This link joins a humanoid robot's elbow drive to the drive that twists its forearm. Measure from the elbow axis (x); the forearm's axis is z, pointing up.

- Elbow drive: its output faces -x at x = -30, with a 12 mm spigot, two 3 mm dowels at y = ±9, and six M3 threads on an 18 mm circle, in threes 40 degrees apart above and below. Its body lies on the +x side.
- Twist drive: a 59 mm body along z, from its shoulder at z = -100 up to z = -55, with its board above. A 45 mm nose points down, and six M2.5 threads sit on a 52 mm circle.
- The cable leaves the elbow drive's bore toward -x and must reach the twist drive's board.
- Covers need two M2 threads at 32.5 mm radius, ±45 degrees from +x, beside the nose, and two M3 threads at y = ±19, z = 6.

Peak moment is 28 N m, in the bend or sideways. We build 1,000 a year, for both arms.

The elbow's output is on one side only, so the link is a one-sided hanger: a flat web on the output, a curved wall down beside the twist drive, and a floor ring that the drive stands on. The drive drops in from above before the link goes onto the elbow.

The web is 8 mm thick. Its weakest section is at the cable window, where 40 mm less 11 mm remain. A sideways 28 N m there gives 28,000 / (29 × 8² / 6) = 91 MPa, which 7075 bears easily. Around the output the web is recessed 3 mm, so that the screw heads end flush with its face and the cable has room to turn.

The wall is 5.7 mm thick and follows the drive's body with 0.3 mm of air. It ends at z = -54, level with the body, so the board stays open to the cable. The floor is 5 mm thick, with two small lobes for the cover's M2 threads. All of it is milled from one block, which keeps the two drive seats square to each other.

The model, in OpenSCAD:

```openscad
// Forearm link. A web on the elbow's output runs into a curved wall round the twist module.

$fn = 96;
eps = 0.01;

FOREARM_TWIST = 108;

// clearance holes, ISO 273 medium
CLEAR_2_5 = 2.9;
CLEAR_3 = 3.4;
LEAD_IN = 0.4;
SLIP = 0.03;
OUTPUT_Z = 9;

// Arm module
MODULE_D = 59;  // housing
NOSE = 45;  // pilot
MOUNT_PCD = 52;
OUTPUT_PCD = 18;
OUTPUT_STEP = 40;  // the angle between the output's screws
DOWEL_D = 3;
PILOT = 12;

ARM_RING_T = 5;
FOREARM_WEB = 8;
FOREARM_ROOM = MODULE_D + 0.6;  // the wall's inside
ELBOW_SEAT = -21;
CUFF_SEAT = 8 - FOREARM_TWIST;
CUFF_SCREWS = [for (a = [45, -45]) polar(32.5, a)];
ELBOW_CAP_SCREWS = [for (y = [-19, 19]) [y, 6]];

// the wall: radius, x and y of its edges, top
r = 35.5;
edge = -18;
wing = 26.5;
top = -54;

face = ELBOW_SEAT - OUTPUT_Z;
under = CUFF_SEAT - ARM_RING_T;
side = face - ARM_RING_T;
foot = top - 10;

// the web: its head round the output, and the fillets where it narrows to its foot
head_r = 25;
foot_w = 19;
neck_r = 7;
neck = [foot_w + neck_r, top + 7];

function polar(r, angle) = r * [cos(angle), sin(angle)];

// Extrudes a profile in x and y from level a to level b.
module along_z(a, b) {
    translate([0, 0, a]) linear_extrude(b - a) children();
}

// Extrudes a profile in y and z from level a to level b.
module along_x(a, b) {
    translate([a, 0, 0]) rotate([90, 0, 90]) linear_extrude(b - a) children();
}

module discs(d, centres) {
    for (c = centres) translate(c) circle(d = d);
}

module wall_profile() {
    intersection() {
        circle(r);
        translate([-r - 1, -wing]) square([edge + r + 1, 2 * wing]);
    }
}

module web_profile() {
    lean = atan2(neck.y, neck.x) + acos((head_r + neck_r) / norm(neck));
    steps = 8;
    flank = concat(
        [polar(head_r, lean)],
        [for (k = [0 : steps]) neck - polar(neck_r, lean * (1 - k / steps))],
        [[foot_w, foot]]
    );
    circle(head_r);
    polygon(concat(flank, [for (k = [len(flank) - 1 : -1 : 0]) [-flank[k].x, flank[k].y]]));
}

module ring_profile() {
    hull() {
        circle(31);
        polygon([[edge, -wing], [0, 0], [edge, wing]]);
    }
    for (c = CUFF_SCREWS) hull() {
        circle(31);
        translate(c) circle(3);
    }
}

// The pilot bore and screw holes for the module whose shoulder bears on the ring.
module module_seat() {
    along_z(under - eps, CUFF_SEAT + eps) {
        circle(d = NOSE);
        discs(CLEAR_2_5, [for (k = [0 : 5]) polar(MOUNT_PCD / 2, 30 + 60 * k)]);
    }
}

// The same for the web, which is bolted to a module's output.
module output_seat() {
    along_x(side - eps, face + eps) {
        circle(d = PILOT);
        // The screws stand in two groups, between the dowels.
        discs(CLEAR_3, [for (group = [90, 270], k = [-1 : 1]) polar(OUTPUT_PCD / 2, group + OUTPUT_STEP * k)]);
        // They pass the torque from gear set to flange to link, and keep the joint's zero.
        discs(DOWEL_D + SLIP, [for (a = [0, 180]) polar(OUTPUT_PCD / 2, a)]);
    }
    translate([face - LEAD_IN, 0, 0]) rotate([0, 90, 0])
        cylinder(h = LEAD_IN + eps, r1 = PILOT / 2, r2 = PILOT / 2 + LEAD_IN + eps);
}

difference() {
    union() {
        difference() {
            union() {
                along_z(under, foot) wall_profile();
                translate([face, -wing, foot]) cube([edge - face, 2 * wing, top - foot]);
                along_x(face - FOREARM_WEB, face) web_profile();
            }
            along_z(CUFF_SEAT, top + eps) circle(d = FOREARM_ROOM);
        }
        along_z(under, CUFF_SEAT) ring_profile();
    }

    module_seat();

    // room for screw heads and cable
    along_x(face - FOREARM_WEB - eps, side) hull() {
        circle(13);
        translate([0, -25]) circle(5.5);
    }
    output_seat();

    // cable window
    along_x(face - FOREARM_WEB - eps, face + eps)
        translate([-0.5, -39]) offset(r = 5) square([1, 14]);

    along_z(under - eps, CUFF_SEAT + eps) discs(2, CUFF_SCREWS);
    along_x(face - FOREARM_WEB - eps, face + eps) discs(3, ELBOW_CAP_SCREWS);
}
```
